This part sits under the trim of a door knob, clamps it to the door, guides the knob's neck and holds a locked knob. Heights are from the door's face. A 0.5 mm cover, 65 mm across and 18 mm high, is rolled over its rim. A 22 mm sleeve turns in it, with a 23.3 mm neck round the sleeve from 12.4 mm up. Fixings stand 42 mm apart, seated at 7 mm: 4.4 mm rivet tails on one side of the door, M4 screws with 8 mm heads on the other. The rivets' 6 mm shanks shoulder at 3.5 mm. A washer 34.2 mm across turns with the knob at 3.5 to 5 mm; its two ears, 22 degrees wide and 19.7 mm out, stop on the fixings' seats after 65 degrees each way. Square to the fixings, a return spring's legs rest 4.5 mm off the centre line, 20 to 24 mm out, at heights of 2.8 and -2.2 mm. A 13 mm wide locking slide lies at 5.1 to 8.6 mm, within a 13.6 mm radius; it moves out 3 mm and then pushes sideways with 1 kN. The door's bore is 54 mm. The same part serves both sides: 600,000 a year, in damp air.

Bearings, seats, lugs and a notch in one piece, 600,000 times a year, point to a zinc die casting with a chromate finish. Walls are 1.8 mm, with 2 degrees of draft on lugs, ribs and bosses, and everything forms in one straight pull. The slide's recess and notch, the seats, the 3 mm holes and the rim's outside have 1 degree, because straight walls would drag as the casting leaves the die. Over the notch's 3.7 mm that widens its mouth by only 0.06 mm a side. The seats are full size at their roots, so the washer's ears still stop after 65 degrees.

The bearing has two steps, 22.2 mm for the sleeve and 23.5 mm for the neck. Each opens by 0.2 mm outward as draft. The fixing holes taper from 4.6 to 4.4 mm and open into 8.8 mm rooms, so one casting takes either rivet tails or screws.

Two lugs, 9 mm wide, reach 4 mm into the door to catch both spring legs. At 23.4 mm from the axis they clear the bore.

The slide rests in a round recess of 14.1 mm radius and locks in a notch 13.6 mm wide. About 2 mm of its flank bears there: 1,000/(3.5 x 2) = 143 MPa, against a yield near 220 MPa. The slide's 0.2 mm of play in height lets it lean 0.9 degrees across its 13 mm, so it lies on the notch's sloping flank to within 0.01 mm.

CAD program (FreeCAD, mm):

```python
"""Rose liner."""

import math

import FreeCAD as App
import Part
from FreeCAD import Vector

PLAY, DRAFT, ROOT = 0.1, 2, 0.4  # running play; draft and inside radius of castings
SHELL_T = 0.6
ROSE_T = 0.5
NECK_Z = 12.4
SLEEVE_R = 11
ROSE_R, RIM_H, COLLAR_Z = 32.5, 5.6, 18
ROSE_LINE = [(ROSE_R, RIM_H, 1.5), (17.5, 11.5, 3), (13.5, COLLAR_Z, 1.5)]
CRIMP = (0.55, 1.2)  # rim rolled in over the liner
LINER_WALL, BOSS_R, BOSS_Z, PAD_Z = 1.8, 17.4, 5, 4.2  # cast liner
LUG_HALF, LUG_Y, LUG_TIP, LUG_ROOT = 4.5, (20.5, 23), -4, 8
SHIELD_HOLE, SHIELD_D = (17, 20), 3
EJECTOR_AT, EJECTOR_R = (21, -12), 2.3
RECESS_R, RECESS_Z, NOTCH_Y, NOTCH_PLAY = 14.1, 8.7, 19, 0.3  # room and notch for the slide
LINER_TOP, FLOAT = 16.6, 0.4  # bearing of the neck, and the knob's end play
SEAT_R = (17.5, 26)
SEAT_HALF = 14
POST_X = 21
POST_HOLE = 4.5
SCREW_SEAT = 7
SCREW_ROOM = 8.8
WASHER_T = 1.5
SLIDE_HALF = 6.5
NECK_R = SLEEVE_R + PLAY / 2 + SHELL_T
WASHER_Z = BOSS_Z - WASHER_T

taper = math.tan(math.radians(DRAFT))
lean = math.tan(math.radians(DRAFT / 2))  # of the slide's room, the seats, the 3 mm holes and the rim


def outline(corners):
    """A closed section through corners (x, z), or (x, z, radius) where it is rounded."""
    points = [Vector(corner[0], 0, corner[1]) for corner in corners]
    edges = []
    last = points[0]
    for corner, before, point, after in zip(corners[1:], points, points[1:], points[2:] + points[:1]):
        if len(corner) == 2:
            edges.append(Part.makeLine(last, point))
            last = point
            continue
        radius = corner[2]
        back = (before - point).normalize()
        ahead = (after - point).normalize()
        half = back.getAngle(ahead) / 2
        start = point + back * (radius / math.tan(half))
        middle = point + (back + ahead).normalize() * (radius / math.sin(half) - radius)
        end = point + ahead * (radius / math.tan(half))
        edges.append(Part.makeLine(last, start))
        edges.append(Part.Arc(start, middle, end).toShape())
        last = end
    edges.append(Part.makeLine(last, points[0]))
    return Part.Wire(edges)


def spun(section):
    return Part.Face(section).revolve(Vector(0, 0, 0), Vector(0, 0, 1), 360)


def rectangle(x, y, z, length, width):
    """A level rectangle centred on x, y."""
    return Part.makePlane(length, width, Vector(x - length / 2, y - width / 2, z)).OuterWire


def drafted(foot, height, taper=taper):
    """A section drawn upwards, widening by the draft, with its corners kept sharp; a negative height narrows it downwards."""
    head = foot.makeOffset2D(height * taper, join=2).Wires[0].translated(Vector(0, 0, height))
    return Part.makeLoft([foot, head], True, True)


def pair(body):
    """A body and its twin half a turn round the axis."""
    return body.fuse(body.rotated(Vector(0, 0, 0), Vector(0, 0, 1), 180))


HOLLOW = [(0, 0), (ROSE_R - ROSE_T - LINER_WALL, 0), (ROSE_R - ROSE_T - LINER_WALL - 0.3, RIM_H - LINER_WALL, 0.8),
          (BOSS_R + 0.4, 8.9, 0.6), (BOSS_R, BOSS_Z), (0, BOSS_Z)]

# platforms of the posts, and an ejector pad beside each
platform = drafted(rectangle(ROSE_R - 8, 0, BOSS_Z, 22 - 6, 16 - 6).makeOffset2D(3).Wires[0], BOSS_Z)
pad = Part.makeCone(EJECTOR_R, EJECTOR_R + BOSS_Z * taper, BOSS_Z, Vector(*EJECTOR_AT, BOSS_Z))
# ribs under the lugs, and two holed bosses
rib = drafted(rectangle(0, LUG_Y[0] + 7, PAD_Z, 2 * LUG_HALF - 1, 14), BOSS_Z)
boss = drafted(
    rectangle(SHIELD_HOLE[0] + 2, SHIELD_HOLE[1] + 4, PAD_Z, 14 - 6, 16 - 6).makeOffset2D(3).Wires[0],
    BOSS_Z)
hollow = spun(outline(HOLLOW)).cut(pair(platform)).cut(pair(pad)).cut(pair(rib)).cut(pair(boss))

rim = (ROSE_R - (RIM_H - CRIMP[1]) * lean, RIM_H, 1.5)
line = [(ROSE_R - 2 * CRIMP[0], -CRIMP[1]), (ROSE_R, CRIMP[1], 1.5), rim, *ROSE_LINE[1:]]  # it fills the rose, but for the rim's draft
liner = (
    spun(outline([(0, -CRIMP[1]), *line, (0, COLLAR_Z)]).makeOffset2D(-ROSE_T).Wires[0])
    .common(Part.makeBox(2 * ROSE_R, 2 * ROSE_R, LINER_TOP, Vector(-ROSE_R, -ROSE_R, 0)))
    .cut(hollow)
)

# lugs hold the spring's legs
lug_x, lug_r = LUG_HALF - (WASHER_Z - LUG_TIP) * taper, LUG_Y[1] + 0.4
lug_y = math.sqrt(lug_r**2 - lug_x**2)
a = Vector(-lug_x, LUG_Y[0], LUG_TIP)
b = Vector(lug_x, LUG_Y[0], LUG_TIP)
c = Vector(lug_x, lug_y, LUG_TIP)
d = Vector(-lug_x, lug_y, LUG_TIP)
lug = drafted(
    Part.Wire([
        Part.makeLine(a, b),
        Part.makeLine(b, c),
        Part.Arc(c, Vector(0, lug_r, LUG_TIP), d).toShape(),
        Part.makeLine(d, a),
    ]),
    LUG_ROOT - LUG_TIP,
)
liner = liner.fuse(pair(lug))

# seats, at full size at their roots, where the washer's ears stop
seat_angle = math.radians(SEAT_HALF)
(near_x, near_y), (far_x, far_y) = [(r * math.cos(seat_angle), r * math.sin(seat_angle)) for r in SEAT_R]
a = Vector(near_x, -near_y, BOSS_Z)
b = Vector(far_x, -far_y, BOSS_Z)
c = Vector(far_x, far_y, BOSS_Z)
d = Vector(near_x, near_y, BOSS_Z)
seat = drafted(
    Part.Wire([
        Part.makeLine(a, b),
        Part.Arc(b, Vector(SEAT_R[1], 0, BOSS_Z), c).toShape(),
        Part.makeLine(c, d),
        Part.Arc(d, Vector(SEAT_R[0], 0, BOSS_Z), a).toShape(),
    ]),
    WASHER_Z - BOSS_Z,
    lean,
)
liner = liner.fuse(pair(seat))

step = NECK_Z - FLOAT  # stepped bearing of sleeve and neck
bearing = [(SLEEVE_R + PLAY, RECESS_Z), (SLEEVE_R + 2 * PLAY, step), (NECK_R + PLAY, step), (NECK_R + 2 * PLAY, LINER_TOP)]
liner = liner.cut(spun(outline([(0, RECESS_Z), *bearing, (0, LINER_TOP)])))

# room for the slide, and its locking notch; both widen toward the door
depth = RECESS_Z - BOSS_Z
splay = depth * lean
notch_w, notch_l = 2 * (SLIDE_HALF + NOTCH_PLAY + splay), NOTCH_Y + splay
notch = Part.makeWedge(
    -notch_w / 2, BOSS_Z, -notch_l, -NOTCH_Y, splay - notch_w / 2,
    notch_w / 2, RECESS_Z, 0, 0, notch_w / 2 - splay,
).rotated(Vector(0, 0, 0), Vector(1, 0, 0), 90)
room = (
    Part.makeCone(RECESS_R + splay, RECESS_R, depth, Vector(0, 0, BOSS_Z))
    .rotated(Vector(0, 0, 0), Vector(0, 0, 1), 90)  # the cone's seam falls in the notch
    .fuse(notch)
    .removeSplitter()
)
liner = liner.cut(room)

for x in (POST_X, -POST_X):
    screw_room = Part.makeCone(SCREW_ROOM / 2, SCREW_ROOM / 2 + 0.2, BOSS_Z + 1, Vector(x, 0, SCREW_SEAT))
    post_hole = Part.makeCone(
        POST_HOLE / 2 + PLAY / 2, (POST_HOLE - PLAY) / 2, SCREW_SEAT - WASHER_Z, Vector(x, 0, WASHER_Z))
    liner = liner.cut(screw_room).cut(post_hole)

liner = liner.removeSplitter()
roots = [
    e for e in liner.Edges
    if isinstance(e.Curve, Part.Circle)
    and (round(e.CenterOfMass.z, 2), round(e.Curve.Radius, 2))
    in ((RECESS_Z, RECESS_R), (SCREW_SEAT, SCREW_ROOM / 2))
]
liner = liner.makeFillet(ROOT, roots)

# two 3 mm holes, countersunk from below; nothing in this lockset uses them
sink_r = (SHIELD_D + 1.6) / 2
countersink = Part.makeCone(sink_r, 0, sink_r, Vector(*SHIELD_HOLE, PAD_Z))
shank = Part.makeCone(SHIELD_D / 2 + BOSS_Z * lean, SHIELD_D / 2, BOSS_Z, Vector(*SHIELD_HOLE, PAD_Z))
liner = liner.cut(pair(shank)).cut(pair(countersink))

# ejector pads
ejector = Part.makeCylinder(EJECTOR_R, 0.4, Vector(0, LUG_Y[1] + 3.5, PAD_Z - 0.2))
liner = liner.cut(pair(ejector))

result = liner
Part.show(result)
```
